Upper half of a toy quadcopter's hollow rear arm, with the housing for its rotor drive. Datum: rotor axis, x outward, z above the floor, in mm.

- Bearings: two, 5 × 2.5, on the axis, at z 47.5–50 and 64.8–67.3.
- Motor: 8.5 × 20, shaft down, face at z 48.5, x −12.03. It makes about 2 W of heat. Its plug, under 10 × 4, and leads pass down into the arm.
- Body: 3.5 mm sockets at x −95.7 and −82.7, floors at z 39, 1.7 mm screws from below to z 45.6.
- Lower half: seam at z 44 inboard of x −49, rising to 47.5 at x −19, then a 36 × 28 oval centred on x −0.5. Screws at −54/0 and −10.5/±7.7, peg at 13.4/0.
- Propeller guard: hooks grip ledges z 47.5–50.3, out to y ±18.2; screw at x 20.9.
- Pod cover: its roof lies on the housing's rim, which falls from z 59.8 at x 3 by 14° inboard and 21° outboard. The screws at −10.5/±7.7 pass up through the deck into its bosses, which stand at z 48.5.
- Lamp board: 24 × 5.6 × 0.8, in the lower half at x −35, parallel to the sloping seam, top at z 45.4. It is held down from above.

The rotor end takes 5 N up or down. 60,000 a year.

Bearings, motor and root must keep their places to each other, so one ABS moulding holds them all. The arm is an inverted channel with 1 mm walls, 5.5 mm deep and widening from about 9.5 mm at the pod to 14 mm at the root, where the moment is greatest.

The bearings press into 4.96 mm seats at both ends of a tower. The motor stands in a sleeve of three fingers with 4 mm gaps. A small rib on each finger grips it, and air passes between them and through windows in the deck. The gap behind the motor runs on as a slot for the plug.

Two spigots, 3.4 mm across and 13 mm apart, stand in the body's sockets. An upward 5 N pulls the outer screw with 5 × 95.7 / 13 = 37 N, and the thread has 6.5 mm of bite. Ribs tie both spigots to the side walls. Notched cross ribs hold the leads, and three lugs carry the guard.

The model, in build123d:

```python
"""Rear arm."""

import math
from build123d import *

WALL = 1
DRAFT = 1
PLAY = 0.1
SEAM_Z = 44
PILOT_D = 1.35
CLEAR_D = 1.9
BOSS_D = 3.7
GUARD_PILOT_D = 1.1
PEG_D = 2
RIB_T = 1.2
ARM_ROOT = {"front": 82, "rear": 99}
ARM_PIP = {"front": 63, "rear": 79}
ARM_KINK, ARM_NECK, ARM_RISE = 49, 19, 3.5
ARM_HALF, ARM_FLARE = 4.2, 0.03
ARM_UP, ARM_DOWN, ARM_BEVEL = 5.5, 3, 1.2
ARM_SLOPE = math.degrees(math.atan(ARM_RISE / (ARM_KINK - ARM_NECK)))
ARM_SCREW = 54
ROOT_SCREWS_AT = {"front": (78.7, 72.3), "rear": (95.7, 82.7)}
SPIGOT_D = 3.4
SPIGOT_Z = 39
WIRE_CLIPS = (27, 46, 63.5)
WIRE_INSET = 2.5
MOTOR_WIRE_D = 0.8
LAMP_AT = 35
LAMP_BOARD = (24, 5.6, 0.8)
POD_A, POD_B, POD_X, POD_DRAFT = 18, 14, -0.5, 2
POD_Z = SEAM_Z + ARM_RISE
DECK_Z = POD_Z + WALL
RIDGE_X, RIDGE_Z, ROOF_OUT, ROOF_IN, ROOF_T = 3, 61, 21, 14, 1.2
POD_SCREWS = [(-10.5, 7.7), (-10.5, -7.7)]
POD_PEG_X = 13.4
TOWER_D, TOWER_Z, SLEEVE_D, SLEEVE_Z = 7.2, 67.3, 10.8, 60.6
LEAD_SLOT_X, LEAD_SLOT_W, SLEEVE_GAP = -22.1, 4, 4
MODULE = 0.3
PINION_TEETH = 11
WHEEL_TEETH = 69
MESH_PLAY = 0.03  # on the centres: the mesh runs free and stays in gear 0.1 either way
MOTOR_X = -MODULE * (PINION_TEETH + WHEEL_TEETH) / 2 - MESH_PLAY
MOTOR_D = 8.5
BEARING_D = 5
BEARING_W = 2.5
PRESS = 0.04
GUARD_END_X = 3
GUARD_Z = 50.3
GUARD_SCREW_X = 20.9
LUG_Y = 18.2


def tan(degrees):
    return math.tan(math.radians(degrees))


def polar(r, degrees):
    return r * math.cos(math.radians(degrees)), r * math.sin(math.radians(degrees))


def post(x, y, z_tip, z_root, d, draft=DRAFT):
    """A round boss or core pin, d across at its tip and wider toward its root."""
    length = abs(z_root - z_tip)
    at = Plane((x, y, z_tip), z_dir=(0, 0, z_root - z_tip))
    return Solid.make_cone(d / 2, d / 2 + length * tan(draft), length, at) if draft else Solid.make_cylinder(d / 2, length, at)


def pin(x, y, z0, z1, d):
    return post(x, y, z0, z1, d, 0)


def pilot(x, y, z_mouth, z_floor):
    """The cored hole for a 1.7 mm screw."""
    return post(x, y, z_floor, z_mouth, PILOT_D - 0.05, 0.7)


def rib(x, y, z_tip, z_root, length, width, heading=0, draft=DRAFT):
    """A rib or slot, length by width at its tip and wider toward its root."""
    with BuildPart() as bar:
        with BuildSketch(Plane.XY.offset(z_tip)) as tip:
            with Locations((x, y)):
                Rectangle(length, width, rotation=heading)
        extrude(tip.sketch, z_root - z_tip, taper=-draft)
    return bar.part


def slab(x0, x1, y0, y1, z0, z1):
    return Solid.make_box(x1 - x0, y1 - y0, z1 - z0, Plane((x0, y0, z0)))


def turned(profile, x=0):
    """A solid of revolution about an upright axis, from points (radius, z)."""
    with BuildPart() as solid:
        with BuildSketch(Plane.XZ):
            Polygon(*[(x + r, z) for r, z in profile], align=None)
        revolve(axis=Axis((x, 0, 0), (0, 0, 1)))
    return solid.part


def ruled(*faces):
    return Solid.make_loft([face.outer_wire() for face in faces], ruled=True)


def seam_z(inboard):
    """Height of an arm's seam."""
    return SEAM_Z + ARM_RISE * min(max((ARM_KINK - inboard) / (ARM_KINK - ARM_NECK), 0), 1)


def arm_half(inboard):
    return ARM_HALF + ARM_FLARE * inboard


LAMP = Pos(-LAMP_AT, 0, seam_z(LAMP_AT) - ARM_DOWN + WALL) * Rot(0, -ARM_SLOPE, 0)


def arm_bar(root, side, inset=0, past=0, tip=13):
    """The upper (side 1) or lower (side -1) half of an arm's bevelled bar; with inset, the room in it."""
    height = (ARM_UP if side > 0 else ARM_DOWN) - inset
    bevel = ARM_BEVEL - inset / 2
    sections = []
    for inboard in (root, ARM_KINK, ARM_NECK, tip):
        half = arm_half(inboard) - inset
        lean = half - (height - bevel) * tan(POD_DRAFT)
        right = [(half + past * tan(POD_DRAFT), -past), (lean, height - bevel), (lean - bevel, height)]
        points = [(-inboard, s * y, seam_z(inboard) + side * z) for s, run in ((1, right), (-1, right[::-1])) for y, z in run]
        sections.append(Wire.make_polygon(points))
    return Solid.make_loft(sections, ruled=True)


def pod_oval(z, inset=0):
    inset += abs(z - POD_Z) * tan(POD_DRAFT)
    return Face(Wire(Edge.make_ellipse(POD_A - inset, POD_B - inset, Plane((POD_X, 0, z)))))


def pod_cone(z0, z1, inset=0):
    return ruled(pod_oval(z0, inset), pod_oval(z1, inset))


def under_roof(depth=0):
    """All that lies under the pod's gabled roof, or depth below it."""
    z = RIDGE_Z - depth
    with BuildPart() as gable:
        with BuildSketch(Plane.XZ):
            Polygon((RIDGE_X, z), (RIDGE_X - 45, z - 45 * tan(ROOF_IN)), (RIDGE_X - 45, 20), (RIDGE_X + 45, 20), (RIDGE_X + 45, z - 45 * tan(ROOF_OUT)), align=None)
        extrude(amount=40, both=True)
    return gable.part


def arm_room(kind, inset=WALL):
    """The wire channel, which ends at the pod's wall."""
    return arm_bar(ARM_ROOT[kind] + 1, 1, inset, past=1) - rib(POD_X - POD_A + 9.7, 0, POD_Z - 2, RIDGE_Z, 20, 20)


def tower_bore():
    """The lower bearing seat and the bore up to the upper one."""
    seat, top = (BEARING_D - PRESS) / 2, POD_Z + BEARING_W
    return turned([(0, POD_Z - 1), (seat + 0.3, POD_Z - 1), (seat + 0.3, POD_Z), (seat, POD_Z + 0.3), (seat, top), (2.2, top), (2.05, TOWER_Z - BEARING_W), (0, TOWER_Z - BEARING_W)])


def cross_rib(inboard, foot, notch_w, notch_top):
    """A rib across the wire channel, with a notch for the wires on either side. Heights are from the seam."""
    z, half = seam_z(inboard), arm_half(inboard)
    with BuildPart() as web:
        add(rib(-inboard, 0, z + foot, z + ARM_UP, RIB_T, 2 * half, draft=0.6))
        add(arm_bar(ARM_ROOT["rear"], 1, WALL / 2, past=1), mode=Mode.INTERSECT)
        add([rib(-inboard, side * (half - WIRE_INSET), z + notch_top, z + foot - 1, 3, notch_w, draft=3) for side in (1, -1)], mode=Mode.SUBTRACT)
    return web.part


kind = "rear"

root = ARM_ROOT[kind]
seat, can = (BEARING_D - PRESS) / 2, MOTOR_D / 2 - PRESS
# The motor's sleeve is three fingers with air between them
with BuildPart() as sleeve:
    add(post(MOTOR_X, 0, SLEEVE_Z, POD_Z, SLEEVE_D, 0.8))
    for heading in (60, -60):
        x, y = polar(MOTOR_D / 2, heading)
        add(rib(MOTOR_X + x, y, DECK_Z, SLEEVE_Z + 1, 4, SLEEVE_GAP, heading), mode=Mode.SUBTRACT)
with BuildPart() as arm:
    add(arm_bar(root, 1))
    add(pod_cone(POD_Z, RIDGE_Z) & under_roof(ROOF_T))
    add(arm_room(kind), mode=Mode.SUBTRACT)
    well = ruled(pod_oval(DECK_Z, WALL + 0.55), pod_oval(RIDGE_Z + 1, WALL - 0.1))
    add(well - rib(MOTOR_X - 6, 0, RIDGE_Z + 2, POD_Z, 10, SLEEVE_D - 1.2), mode=Mode.SUBTRACT)
    # Bearing tower and motor sleeve, tied by a web
    add([post(0, 0, TOWER_Z, POD_Z, TOWER_D, 0.7), sleeve.part, rib(-5.4, 0, 56, POD_Z, 5, WALL)])
    add(tower_bore(), mode=Mode.SUBTRACT)
    add(turned([(0, TOWER_Z - BEARING_W), (seat, TOWER_Z - BEARING_W), (seat, TOWER_Z - 0.25), (seat + 0.25, TOWER_Z), (0, TOWER_Z)]), mode=Mode.SUBTRACT)
    add(turned([(0, POD_Z), (2.4, POD_Z), (2.4, DECK_Z), (can + 0.01, DECK_Z), (can + 0.13, SLEEVE_Z - 0.5), (can + 0.25, SLEEVE_Z), (0, SLEEVE_Z)], MOTOR_X), mode=Mode.SUBTRACT)
    # A straight rib on each finger grips the motor
    crush = turned([(0, DECK_Z), (0.25, DECK_Z), (0.25, SLEEVE_Z - 3), (0.03, SLEEVE_Z - 2), (0, SLEEVE_Z - 2)])
    with Locations((MOTOR_X, 0)):
        with PolarLocations(can + 0.25, 3):
            add(crush)
    # The motor's plug drops through this slot behind the sleeve, and its leads then lie at the slot's end
    add(rib((LEAD_SLOT_X + MOTOR_X) / 2, 0, POD_Z, SLEEVE_Z + 1, MOTOR_X - LEAD_SLOT_X, LEAD_SLOT_W, draft=0.6), mode=Mode.SUBTRACT)
    # Cooling windows in the deck
    with BuildSketch(Plane.XY.offset(POD_Z)):
        with PolarLocations(8, 4, -93, 248):
            SlotOverall(5.6, 4, rotation=90)
    extrude(amount=WALL, mode=Mode.SUBTRACT)
    add([pin(x, y, POD_Z, DECK_Z, CLEAR_D) for x, y in POD_SCREWS], mode=Mode.SUBTRACT)
    add(pin(POD_PEG_X, 0, POD_Z, DECK_Z, PEG_D + PLAY), mode=Mode.SUBTRACT)
    # Three lugs carry the guard: one takes its screw, and its hooks slide under the other two
    with BuildSketch(Plane.XY.offset(POD_Z)):
        with Locations((GUARD_SCREW_X - 1.8, 0)):
            SlotOverall(7, 4.4)
        with Locations((GUARD_END_X - 0.6, 0)):
            RectangleRounded(6, 2 * LUG_Y, 0.8)
        with Locations((POD_X, 0)):
            Ellipse(POD_A - 0.6, POD_B - 0.6, mode=Mode.SUBTRACT)
    extrude(amount=GUARD_Z - POD_Z)
    add(pin(GUARD_SCREW_X, 0, POD_Z, GUARD_Z, GUARD_PILOT_D), mode=Mode.SUBTRACT)
    add([pin(GUARD_END_X + 0.2, side * (LUG_Y - 2.2), POD_Z, GUARD_Z, PEG_D) for side in (1, -1)], mode=Mode.SUBTRACT)
    # The root's two bosses are tied to the side walls, and reach down as spigots into the body's sockets
    top = SEAM_Z + ARM_UP
    for inboard in ROOT_SCREWS_AT[kind]:
        foot = SPIGOT_Z + PLAY
        add([cross_rib(inboard, 0, 1.2, 2.6), post(-inboard, 0, foot + 0.3, top - 0.5, SPIGOT_D, 0.6), post(-inboard, 0, foot, foot + 0.3, SPIGOT_D - 0.6, 45)])
        add(pilot(-inboard, 0, foot, foot + 7.4), mode=Mode.SUBTRACT)
    # A boss for the lower half's inboard screw, clips for the motor's leads, and two posts that hold the lamp board down
    add(post(-ARM_SCREW, 0, SEAM_Z, top - 0.5, BOSS_D))
    add(pilot(-ARM_SCREW, 0, SEAM_Z, top - WALL), mode=Mode.SUBTRACT)
    add([cross_rib(inboard, 2.2, MOTOR_WIRE_D, 3.7) for inboard in WIRE_CLIPS])
    for inboard in (LAMP_AT - 4, LAMP_AT + 4):
        stub = post(-inboard, 0, seam_z(inboard) - 1, seam_z(inboard) + ARM_UP - 0.5, 1.6)
        add(stub - LAMP * slab(-9, 9, -3, 3, -2, WALL + LAMP_BOARD[2] + 0.02))
    add(turned([(0, top - 0.2), (0.9, top - 0.2), (0.9, top), (0.6, top + 0.3), (0, top + 0.3)], -ARM_PIP[kind]))

result = arm.part
```
